Each drone carries four battery boxes, changed by hand in the field. This part is the box without its lid: 480 a year.

Datum: middle of the roof, x outward along the arm, z up.
- Four M4 shoulder studs stand on the roof at x -66.5, y ±24 and x 72, y ±20. They carry everything.
- A sprung 3 mm catch drops 3.2 mm into the roof at (58, 25).
- Battery: 202 x 68 mm, from z -95 to -14.5 with its liners. Its cells need 6 mm to swell upward. At its inner end it widens to bear on the -y side, where M3 screws from outside hold it, at x -95, z -71 and -84.
- A plug nose, 8 mm along x and 22 mm high, enters from +y at x -95, z -31.
- A metal lid closes the bottom, held by M3 screws through both ends at y ±7, z -86.

The filled box weighs 2.75 kg, and a hard landing multiplies that by about 5. Rain must not collect, and the box must not feed a fire.

Bosses, a plug window and closed walls in one piece, 480 times a year, justify a mould. I use flame-rated polycarbonate with 2 mm walls.

The tub hangs roof up and open below, so rain runs off and the lid's gap drains. The walls draft 1 degree, from 215 x 74 mm at the roof, and the core leaves through the open bottom.

Each stud screws into a brass insert in a blind hole 5 mm wide and 6 mm deep, so no hole lets water through the roof. The bosses have 2 mm walls, a 1.5 mm floor and a 0.6 mm radius at the root. They end 7.5 mm below the roof, which leaves the cells 7 mm to swell. A landing puts about 34 N on each stud.

The catch has a blind pocket, 4 mm wide and deep. The plug's window is drafted 3 degrees toward the outside, for a side core. The screw holes in the walls are drilled afterwards.

CAD program (CadQuery, mm):

```python
"""Battery tub. Heights count from the arm's axis, 21 mm above the roof; BOX_X and BRACKET_XS count from the drone's middle."""

from math import radians, tan
import cadquery as cq

CLEAR = {3: 3.4, 4: 4.5, 5: 5.5}
BOX_X, BOX_LENGTH, BOX_W, BOX_TOP, BOX_BOTTOM = 298, 215, 74, -21, -119
BOX_WALL, BOX_CORNER, BOX_DRAFT = 2, 4.5, 1
LID_SCREW_Y = 7
LID_SCREW_Z = -107
PACK_SCREW_X, PACK_SCREW_ZS = -95, (-92, -105)
PLUG_Z = -52
PLUG_NOSE = (8, 22, 12)
BRACKET_XS = (225.5, 364)
STUD_X = 6
STUD_YS = (24, 20)
INSERT, INSERT_HOLE, ROOF_BOSS_WALL, ROOF_BOSS_FLOOR, ROOF_BOSS_ROOT = (5, 5), 6, 2, 1.5, 0.6
PACK_CATCH_AT = (-8, 25)
ROOF_POCKET = (4, 4)


def tub_side(z):
    """How far the drafted wall has spread at that height."""
    return (BOX_TOP - z) * tan(radians(BOX_DRAFT))


STUDS = [(x + STUD_X - BOX_X, s * y) for x, y in zip(BRACKET_XS, STUD_YS) for s in (-1, 1)]
ROOF_POCKET_AT = (BRACKET_XS[1] + PACK_CATCH_AT[0] - BOX_X, PACK_CATCH_AT[1])
ROOF_HOLES = ((STUDS, INSERT[0], INSERT_HOLE), ([ROOF_POCKET_AT], *ROOF_POCKET))


def rounded_rect(length, width, radius):
    return cq.Sketch().rect(length, width).vertices().fillet(radius)


def tub_form(inset):
    spread = tub_side(BOX_BOTTOM) - inset
    return (
        cq.Workplane("XY", origin=(0, 0, BOX_BOTTOM))
        .placeSketch(rounded_rect(BOX_LENGTH + 2 * spread, BOX_W + 2 * spread, BOX_CORNER + 0.5 - inset))
        .extrude(BOX_TOP - BOX_BOTTOM - inset, taper=BOX_DRAFT)
        .faces(">Z")
        .edges()
        .fillet(BOX_CORNER - 1.5 - inset)
    )


def tub_outside():
    outside = tub_form(0)
    for points, d, depth in ROOF_HOLES:
        holes = cq.Workplane("XY", origin=(0, 0, BOX_TOP)).pushPoints(points).circle(d / 2).extrude(-depth)
        outside = outside.cut(holes)
    return outside


def tub_room():
    room = tub_form(BOX_WALL)
    for points, d, depth in ROOF_HOLES:
        bosses = (
            cq.Workplane("XY", origin=(0, 0, BOX_TOP - depth - ROOF_BOSS_FLOOR))
            .pushPoints(points)
            .circle(d / 2 + ROOF_BOSS_WALL)
            .extrude(depth + ROOF_BOSS_FLOOR, taper=-BOX_DRAFT)
        )
        room = room.cut(bosses)
    # only the boss rings, not the small arcs at the roof's corners
    return (
        room.faces(">Z")
        .edges("%CIRCLE")
        .filter(lambda e: e.radius() > ROOF_BOSS_WALL)
        .fillet(ROOF_BOSS_ROOT)
    )


def plug_window(length=5):
    """The plug's opening in the side wall, drafted toward the outside."""
    return (
        cq.Workplane("ZX", origin=(PACK_SCREW_X, BOX_W / 2 - BOX_WALL - 0.5, PLUG_Z))
        .placeSketch(rounded_rect(PLUG_NOSE[1] + 1, PLUG_NOSE[0] + 1, 2.5))
        .extrude(length, taper=-3)
    )


lid_screws = (
    cq.Workplane("YZ")
    .pushPoints([(s * LID_SCREW_Y, LID_SCREW_Z) for s in (-1, 1)])
    .circle(CLEAR[3] / 2)
    .extrude(BOX_LENGTH, both=True)
)
pack_screws = (
    cq.Workplane("XZ", origin=(0, -BOX_W / 2, 0))
    .pushPoints([(PACK_SCREW_X, z) for z in PACK_SCREW_ZS])
    .circle(CLEAR[3] / 2)
    .extrude(5, both=True)
)

result = tub_outside().cut(tub_room()).cut(plug_window()).cut(lid_screws).cut(pack_screws)
```
